Each folding arm of a quadcopter is held at its stops by a sprung plunger. This piece houses plunger and spring, and is glued into a saddle in the body. Datum: the centre of the plunger's round tip at a stop, x away from the hinge, z from the saddle's floor, in mm.

- Plunger: 5 mm square, z 0.1 to 5.1, back end at x 5. It slides on the saddle's floor.
- On its top at the back stands a peg, 1.6 wide, x 3.8 to 5, up to z 6.1.
- Travel: 0.6 toward the hinge and 1.18 away, limited at both ends.
- Spring: 3 mm across, far end at x 6.2, up to 17 N.
- Saddle: 7.36 between its sides, back wall at x 7.43.
- An arm passes above z 6.4.
- Plunger and spring must stay together as a set before fitting.
- 400,000 a year.

The sleeve is a small box, open below and toward the hinge. The saddle's floor serves as its fourth side, which saves height under the arm: the roof's top is at z 6.2.

Inside it is 5.3 mm wide and 5.2 mm high, so the 5 mm plunger slides freely. Sides and roof are 1 mm thick. The back is 1.2 mm, because the spring pushes on it with up to 17 N, and the saddle's wall stands right behind it.

A 1.8 mm wide slot in the roof, from x 3.2 to 6.18, takes the plunger's peg. Its ends are the two travel stops. It does not keep the set together before fitting: the sleeve is open below, the peg reaches only 0.9 mm into the slot, and the spring, which pushes with about 8 N some 3 mm lower, tips the plunger's back end down and out. Only friction resists that. So the set is put together in a fitting tool, which holds the sleeve and presses the plunger's tip back at the spring's height, 0.3 mm off its stop, until the glue holds. The tool's steel finger is 1.2 mm thick and comes down from above to z 1.5, because a front arm's hinge post stands only 1.8 mm from the tip. Each tool is tied up until its glue holds, so the line needs several.

ABS glues well to a body of the same plastic. The box and its slot are formed by two mould halves that shut on each other, so the mould needs no slides and can hold many cavities.

CAD program (CadQuery, mm):

```python
"""Plunger sleeve. Open below and toward the hinge. The slot in its roof limits the plunger's travel; until the sleeve is glued in, a fitting tool holds plunger and spring."""

import cadquery as cq

WALL = 1.2
RIB = 1.0
PLAY = 0.15
FIT = 0.2  # on the diameter, wherever a moulded piece turns or slides in
PLUNGER_W = 5
PLUNGER_FACE = -0.3
PLUNGER_BACK = 5
PEG_W = 1.6
PEG_L = 1.2
SPRING_L = 5.6
SPRING_SEAT = 0.6
PRESET = 0.6
SLEEVE_HALF, SLEEVE_BACK = PLUNGER_W / 2 + PLAY + RIB, SPRING_SEAT + SPRING_L + WALL


def oblong(x0, x1, y0, y1):
    return [(x0, y0), (x1, y0), (x1, y1), (x0, y1)]


def pad(corners, start, end, draft):
    """An outline drawn out from one height to another, narrowing by its draft on the way."""
    return cq.Workplane("XY", origin=(0, 0, start)).polyline(corners).close().extrude(end - start, taper=draft)


half, back, roof = SLEEVE_HALF - RIB, SLEEVE_BACK - WALL, PLUNGER_W + FIT
sleeve = (
    pad(oblong(PLUNGER_FACE, SLEEVE_BACK, -SLEEVE_HALF, SLEEVE_HALF), 0, roof + RIB, 0.5)
    .cut(pad(oblong(PLUNGER_FACE - 1, back + 0.03, -half, half), 0, roof, 0.5))
    .cut(pad(oblong(PLUNGER_BACK - PEG_L - PRESET, back - 0.02, -(PEG_W + FIT) / 2, (PEG_W + FIT) / 2), roof, roof + RIB, 0))
)

result = sleeve
```
